- The fixed outer race of a robot joint's crossed-roller bearing, and the flange by which the joint hangs on its carrying link.
- Datum: front face, z rearward.
- Link: flat, on the front face, with twelve M6 bolts on a 159 mm circle, first at 15 degrees. Nothing may stand proud.
- Rollers: sixty, 6 x 5.8 mm, crossed at 45 degrees on a 138 mm circle at z = 14. The inner ring is one piece, 137 mm across.
- Front mouth: a 132 x 148 x 6 mm lip seal.
- Rear: a gear brim at z = 24 with a collar 145.99 mm across, 3 mm forward. Twenty-four M4 cap screws on 163 mm, first at 7.5 degrees, clamp it from the front. A 3 mm dowel at 270 degrees on that circle projects 5.5 mm.
- Peak torque 738 N m; tilt 343 N m.
- Diameter limit 190 mm; 2,500 a year.

One ring does both jobs, so it needs a race steel: 100Cr6, turned, milled, induction hardened, then ground on race and pilot together.

The outside is 170 mm. The 7 mm heads of the M4 screws on their 163 mm circle reach exactly that edge, so their pockets are open outward. They are 4.5 mm deep and sink the 4 mm heads below the link. Between a pocket and the next M6 thread 3.9 mm of metal remains.

The M6 threads are 9 mm deep, with 2.5 mm of wall to the 148 mm seal seat.

Both races are solid, so the rollers need a way in: a 10 mm radial hole at the race. A roller's diagonal is √(6² + 5.8²) = 8.3 mm, so it passes at its slant. A plug closes the hole, held by a 3 mm pin from the rear, and the race is ground through it. The two then stay together.

The part in build123d (millimetres):

```python
"""Bearing flange."""

from build123d import *

frame_d = 170
edge, burr = 0.5, 0.3
pitch = {3: 0.5, 4: 0.7, 5: 0.8, 6: 1}
clearance = {3: 3.4, 4: 4.5, 5: 5.5, 6: 6.6}
dowel_d = 3
dowel_slip_d = 3.05
brim_t = 5
brim_pilot_d = 146
brim_pilot_h = 3
flange_t = 24
mount_pcd, mount_holes, mount_tap = 159, 12, 9
rim_pcd = 163
rim_screws = 24
rim_pocket_w = 7.6
rim_pocket_h = 4.5
seal_d = 148
seal_seat_h = 6.5
race_d, race_z, race_gap, race_half, race_relief = 138, 14, 1, 4.25, 1.5
plug_d = 10
plug_angle = 90
plug_pin_l = 18
flange_dowel_angle, flange_dowel_l = 270, 16


def spaced(count, first=0):
    return [first + k * 360 / count for k in range(count)]


mount_angles = spaced(mount_holes, 180 / mount_holes)
rim_angles = spaced(rim_screws, 180 / rim_screws)


def circle_of(pcd, angles, z=0, front=False):
    """Places on a bolt circle, X outward; their Z points out of the face, to the rear or to the front."""
    return [Rot(0, 0, a) * Pos(pcd / 2, 0, z) * Rot(180 * front, 0, 0) for a in angles]


def section(outside, inside):
    """Half section of a turned piece, with its chamfers and radii."""
    corners = outside + inside[::-1]
    with BuildSketch() as half:
        Polygon(*[(c[0] / 2, c[1]) for c in corners], align=None)
        for d, z, size in (c for c in corners if len(c) > 2):
            corner = half.vertices().sort_by_distance((d / 2, z, 0))[0]
            chamfer(corner, size) if size > 0 else fillet(corner, -size)
    return Plane.XZ * half.sketch


def bored(*steps):
    """The room of a hole below z = 0, from its (diameter, depth) corners."""
    with BuildPart() as room:
        revolve(section([(d, -depth) for d, depth in steps], [(0, 0), (0, -steps[-1][1])]), Axis.Z)
    return room.part


def drill_depth(size, thread):
    return thread + 2 * pitch[size]


def tapped(size, thread, through=False):
    """A countersunk thread; a blind one ends in its core hole."""
    core = size - pitch[size]
    return bored((size + 2 * burr, 0), (size, burr), (size, thread), *([] if through else [(core, thread), (core, drill_depth(size, thread))]))


def reamed(d, depth):
    return bored((d + 2 * burr, 0), (d, burr), (d, depth))


def open_pocket(width, reach=12):
    """A pocket round a screw, open toward +X."""
    with BuildSketch() as pocket:
        with Locations((reach / 2, 0)):
            SlotCenterToCenter(reach, width)
    return pocket.sketch


def race(side, z, half=race_half):
    """A 90 degree raceway with its relief: side 1 in the outer ring, -1 in the inner."""
    d = lambda depth: race_d + 2 * side * depth
    front = [(d(race_gap / 2), race_gap / 2 - half), (d(half - race_relief / 2), -race_relief / 2), (d(race_half), -race_relief / 2)]
    return [(d, z + dz) for d, dz in front] + [(d, z - dz) for d, dz in front[::-1]]


flange_outside = [(frame_d, 0, edge), (frame_d, flange_t, edge)]
flange_mouth = [(seal_d, 0, edge), (seal_d, seal_seat_h), (race_d + race_gap, seal_seat_h, burr)]
flange_back = [(race_d + race_gap, flange_t - brim_pilot_h - burr, burr), (brim_pilot_d, flange_t - brim_pilot_h - burr), (brim_pilot_d, flange_t, burr)]
flange_dowel_in = (flange_dowel_l - brim_t) / 2

with BuildPart() as flange:
    revolve(section(flange_outside, flange_mouth + race(1, race_z) + flange_back), Axis.Z)
    with BuildSketch():
        with Locations(circle_of(rim_pcd, rim_angles)):
            add(open_pocket(rim_pocket_w, 5))
    extrude(amount=rim_pocket_h, mode=Mode.SUBTRACT)
    with Locations(circle_of(rim_pcd, rim_angles)):
        Hole(clearance[4] / 2)
    with Locations(circle_of(mount_pcd, mount_angles, front=True)):  # for M6 bolts of the carrying link
        add(tapped(6, mount_tap), mode=Mode.SUBTRACT)
    with Locations(Rot(0, 0, plug_angle) * Pos(frame_d / 2, 0, race_z) * Rot(0, 90, 0)):  # loading hole
        add(reamed(plug_d, frame_d / 2 - race_d / 2), mode=Mode.SUBTRACT)
    with Locations(circle_of(mount_pcd, [plug_angle], flange_t)):
        add(reamed(dowel_d, plug_pin_l + 1), mode=Mode.SUBTRACT)
    with Locations(circle_of(rim_pcd, [flange_dowel_angle], flange_t)):
        add(reamed(dowel_slip_d, flange_dowel_in + 1), mode=Mode.SUBTRACT)

result = flange.part
```
